- Holds the two end plates of a film cassette parallel, with their inner faces 280 mm apart.
- Three share the work, on a 205 mm radius round the spool's axis.
- A sheet drum of 197.5 mm outer radius lies just inside them.
- Each plate is 12 mm thick and has a 5.5 mm hole for an M5 x 25 screw, put in from outside.
- The loaded cassette weighs about 45 kg and sees 2 g in handling.
- Six a year.

What matters is one length, the same on all three, since a difference would tilt the spool's bearings. A plain round post gives that: 12 mm 6061-T6 bar, held in a collet while each end is faced, to 280 mm overall.

At 12 mm diameter the post clears the drum by 205 - 6 - 197.5 = 1.5 mm. It also leaves 3.5 mm of metal round an M5 thread and a flat shoulder for the plate to pull up against.

The screws reach 13 mm past the plate; the threads are 15.6 mm deep, so the screws clamp before they bottom. A 0.4 mm chamfer keeps burrs from holding the plates off the end faces.

The model, in FreeCAD:

```python
"""Terrain cassette tie."""

import FreeCAD as App
import Part
from FreeCAD import Vector

PITCH = {3: 0.5, 4: 0.7, 5: 0.8, 6: 1, 8: 1.25, 10: 1.5}  # ISO coarse threads
Z = Vector(0, 0, 1)


def holes(shape, places, d, depth=12):
    return shape.cut([Part.makeCylinder(d / 2, depth, point, normal * -1) for point, normal in places])


def tapped(shape, places, d, length):
    """Threads for screws that reach up to this far into the face, with the tap's lead and the drill's run-out."""
    depth = length + 2 * PITCH[d]
    shape = holes(shape, places, d, depth)
    return holes(shape, places, round(d - PITCH[d] + 0.01, 1), depth + 3 * PITCH[d])


TERRAIN_FILM = 241.3
STAR_FILM = 70
SUPPLY_ROLL_R = 170
STAR_ROLL_R = 140
CASSETTE_GAP = 17
FILMS = {  # core length, radius of the full roll, film width
    "Terrain": (246, SUPPLY_ROLL_R, TERRAIN_FILM),
    "Star": (74, STAR_ROLL_R, STAR_FILM),
}
length = FILMS["Terrain"][0] + 2 * CASSETTE_GAP
d = 12
screw = 5
reach = 20

tie = Part.makeCylinder(d / 2, length)
tie = tie.makeChamfer(0.4, [e for e in tie.Edges if isinstance(e.Curve, Part.Circle)])
tie = tapped(tie, [(Vector(0, 0, 0), Z * -1), (Vector(0, 0, length), Z)], screw, reach - 6)

result = tie
Part.show(result)
```
